This plate is the floor of a benchtop dispensing machine; up to 50 kg stands on it. Datum: machine centre, y rearwards, mm.

- Feet: M8 studs, 9 long, x ±198, y −188/195.
- Frames, 12 thick, M6 threads underneath: (±219, −100/40/170) and (±60, −129/222.5). Their 5 mm pins: (±219, 105), (150, −129/222.5).
- Power supply, M4 threads underneath: x −160/−110, y −35/115.
- Drivers, M4: x 95/137/179, y 44/156.
- Relays, M3: x −50/−6, y −82/−38.
- Controller, M3: x 49/189, y −97/−13.
- Earth screws, M4: (−145, 178), (−75, 160), (−170, −150), (165, 203).
- Console, M4 from below: (±120, −217). Inside faces x ±223.5, y −228.5.
- Data socket: plate against the front edge at y −225, M3 at x ±25; body 31 wide, 10 deep, with its lead behind.

Frames reach x ±225; the rear panel ends at y 230. The bridge's uprights bolt to the side frames' outer faces, y 141.5 to 231.5, and reach down past this plate's edges to its underside. Cooling air enters from below, ahead of the front frame. 200 a year.

Everything bolts to this plate, so I make it 10 mm thick in S235. That gives the 9 mm foot studs a full thread without nuts, and lets two M3 threads into the front edge with 3.5 mm of steel on each side. At about 15 kg it also keeps the machine's weight low.

The outline, the 35 mm socket notch and thirteen air slots of 10 x 44 mm are laser-cut. The screw and pin holes are too small for the beam in this thickness, so they are drilled in a jig.

The frames' screws pass through 6.6 mm holes. One reamed pin hole for each frame sets its place, the corners where the frames butt and are screwed together set its angle, and the screws in this plate only clamp. Parts fixed from above get threads right through the plate; the power supply has its own threads, so it gets plain holes.

Ahead of the front frame the plate narrows to 444 mm, which leaves 1.5 mm to the console on each side.

Behind that it is 449 mm wide, which leaves 0.5 mm to the upright on each side. At 450 mm it would be flush with the faces that the uprights bolt to, and an edge that cutting or paint leaves slightly proud would hold an upright off its frame and tilt it.

The part in build123d (millimetres):

```python
"""Bottom plate."""

import math
from build123d import *

DOWN = (0, 0, -1)
BACK = (0, 1, 0)
SIDES = (-1, 1)
G18 = 9.728  # G1/8 pipe thread, ISO 228
PITCH = {3: 0.5, 4: 0.7, 5: 0.8, 6: 1, 8: 1.25, G18: 0.907, 12: 1.25, 20: 1.5}
TAP_DRILL = {3: 2.5, 4: 3.3, 5: 4.2, 6: 5, 8: 6.8, G18: 8.8, 20: 18.5}
CLEARANCE = {3: 3.4, 4: 4.5, 5: 5.5, 6: 6.6, 8: 9}
DOWEL = 5
PRESS = -0.02
LEAD_IN = 0.4
SHEET = 1.5
BEND_OUT = 2 * SHEET
PLATE = 12  # every aluminium frame plate
BASE_X, BASE_Y = 225, 230  # half width over the side frames, half depth
UPRIGHT_GAP = 0.5  # from each side edge to the upright, which must lie on its side frame
FOOT_H = 16
FEET = [(s * 198, y) for s in SIDES for y in (-188, 195)]
BOTTOM_T = 10
FLOOR = FOOT_H + BOTTOM_T
FRAME_FRONT = -135
SIDE_X = BASE_X - PLATE / 2
CROSS_Y = (FRAME_FRONT + PLATE / 2, BASE_Y - SHEET - PLATE / 2)
SIDE_FOOT_Y, CROSS_FOOT_X = (-100, 40, 170), 60  # screws through the bottom plate
SIDE_DOWEL_Y, CROSS_DOWEL_X = 105, 150  # one pin in the bottom plate for each frame
CONSOLE_FOOT = [(s * 120, -217) for s in SIDES]
SOCKET_WINDOW = (35, 15)
BOTTOM_FRONT, SOCKET_SCREW_X = -225, 25
BOTTOM_VENTS = [(x, -165) for x in range(-150, 151, 25)]
SUPPLY_AT = (-135, 40)
SUPPLY_HOLES = (50, 150)
DRIVER_HOLES = 112
DRIVERS_AT = [(x, 100) for x in (95, 137, 179)]
RELAY_AT, LIMITER_AT, RELAY_HOLES = (-50, -60), (-6, -60), 44
BOARD_AT = (119, -55)
BOARD_HOLES = (140, 84)
EARTHS = {"mains": (-145, 178), "deck": (-75, 160), "console": (-170, -150), "bridge": (165, 203)}  # a screw for each earth wire
HOLE_TABLE = []


def span(across, along, radius=0, mode=Mode.ADD):
    """A rectangle between two pairs of coordinates, in the open sketch."""
    with Locations((sum(across) / 2, sum(along) / 2)):
        size = abs(across[1] - across[0]), abs(along[1] - along[0])
        RectangleRounded(*size, radius, mode=mode) if radius else Rectangle(*size, mode=mode)


def both(half):
    return -half, half


def grid(pitch_x, pitch_y, at=(0, 0)):
    return [(at[0] + s * pitch_x / 2, at[1] + k * pitch_y / 2) for s in SIDES for k in SIDES]


def level(spots, z):
    return [(x, y, z) for x, y in spots]


def facing(spots, way):
    """Places for screws and tools that go in along way."""
    return [Plane(spot, z_dir=-Vector(way)).location for spot in spots]


def spun(outline):
    """The solid that an outline of (diameter, z) sweeps about z."""
    return Solid.revolve(Face(Wire.make_polygon([(d / 2, 0, z) for d, z in outline])), 360, Axis.Z)


def hole(spots, way, steps, **entry):
    """Sinks a tool with steps of (diameter, depth) at each spot."""
    tool = spun([(0, 0), *[(d, -depth) for d, depth in steps], *([(0, -steps[-1][1])] if steps[-1][0] else [])])
    with Locations(*facing(spots, way)):
        add(tool, mode=Mode.SUBTRACT)
    HOLE_TABLE.extend(dict(entry, at=tuple(spot), way=tuple(way)) for spot in spots)


def point(d):
    """Length of a drill's point."""
    return d / 2 / math.tan(math.radians(59))


def drill(spots, way, d, depth, end="through"):
    """end: through, point or flat."""
    tip = [(0, depth + point(d))] if end == "point" else []
    hole(spots, way, [(d, 0), (d, depth), *tip], kind="drill", d=d, depth=depth, end=end)


def tap(spots, way, size, depth, through=False):
    core, drilled = TAP_DRILL[size], depth + math.ceil(4 * PITCH[size]) / 2
    below = [] if through else [(core, depth), (core, drilled), (0, drilled + point(core))]
    hole(spots, way, [(size, 0), (size, depth), *below], kind="tap", d=size, depth=depth, drilled=drilled, end="through" if through else "point")


REAM_ROOM = 0.6  # a blind hole is drilled so much deeper than it is reamed


def ream(spots, way, d, depth, end="through"):
    pilot, drilled = round(d - 0.2, 1), depth + REAM_ROOM
    below = [(pilot, depth), (pilot, drilled)] * (end != "through") + [(0, drilled + point(pilot))] * (end == "point")
    hole(spots, way, [(d + 2 * LEAD_IN, 0), (d, LEAD_IN), (d, depth), *below], kind="ream", d=d, depth=depth, pilot=pilot, drilled=drilled, end=end)


FRAME_FEET = [(s * SIDE_X, y) for s in SIDES for y in SIDE_FOOT_Y] + [(s * CROSS_FOOT_X, y) for s in SIDES for y in CROSS_Y]
FRAME_DOWELS = [(s * SIDE_X, SIDE_DOWEL_Y) for s in SIDES] + [(CROSS_DOWEL_X, y) for y in CROSS_Y]
SUPPLY_SCREWS = grid(*SUPPLY_HOLES, SUPPLY_AT)
DRIVER_SCREWS = [(x, y + s * DRIVER_HOLES / 2) for x, y in DRIVERS_AT for s in SIDES]
RELAY_SCREWS = [(x, y + s * RELAY_HOLES / 2) for x, y in (RELAY_AT, LIMITER_AT) for s in SIDES]
BOARD_SCREWS = grid(*BOARD_HOLES, BOARD_AT)
SOCKET_SCREWS = [(s * SOCKET_SCREW_X, FOOT_H + BOTTOM_T / 2) for s in SIDES]

with BuildPart() as p:
    with BuildSketch(Plane.XY.offset(FOOT_H)):
        span(both(BASE_X - UPRIGHT_GAP), (FRAME_FRONT, BASE_Y))
        span(both(BASE_X - BEND_OUT), (BOTTOM_FRONT, FRAME_FRONT))
        span(both(SOCKET_WINDOW[0] / 2), (BOTTOM_FRONT - 10, BOTTOM_FRONT + 25), 3, Mode.SUBTRACT)
        with Locations(*BOTTOM_VENTS):
            SlotOverall(44, 10, rotation=90, mode=Mode.SUBTRACT)
    extrude(amount=BOTTOM_T)
    drill(level(FRAME_FEET, FLOOR), DOWN, CLEARANCE[6], BOTTOM_T)
    drill(level(SUPPLY_SCREWS, FLOOR), DOWN, CLEARANCE[4], BOTTOM_T)
    tap(level(FEET, FLOOR), DOWN, 8, BOTTOM_T, through=True)
    ream(level(FRAME_DOWELS, FLOOR), DOWN, DOWEL + PRESS, BOTTOM_T)
    tap(level(DRIVER_SCREWS + CONSOLE_FOOT + [*EARTHS.values()], FLOOR), DOWN, 4, BOTTOM_T, through=True)
    tap(level(RELAY_SCREWS + BOARD_SCREWS, FLOOR), DOWN, 3, BOTTOM_T, through=True)
    tap([(x, BOTTOM_FRONT, z) for x, z in SOCKET_SCREWS], BACK, 3, 8)

result = p.part
```
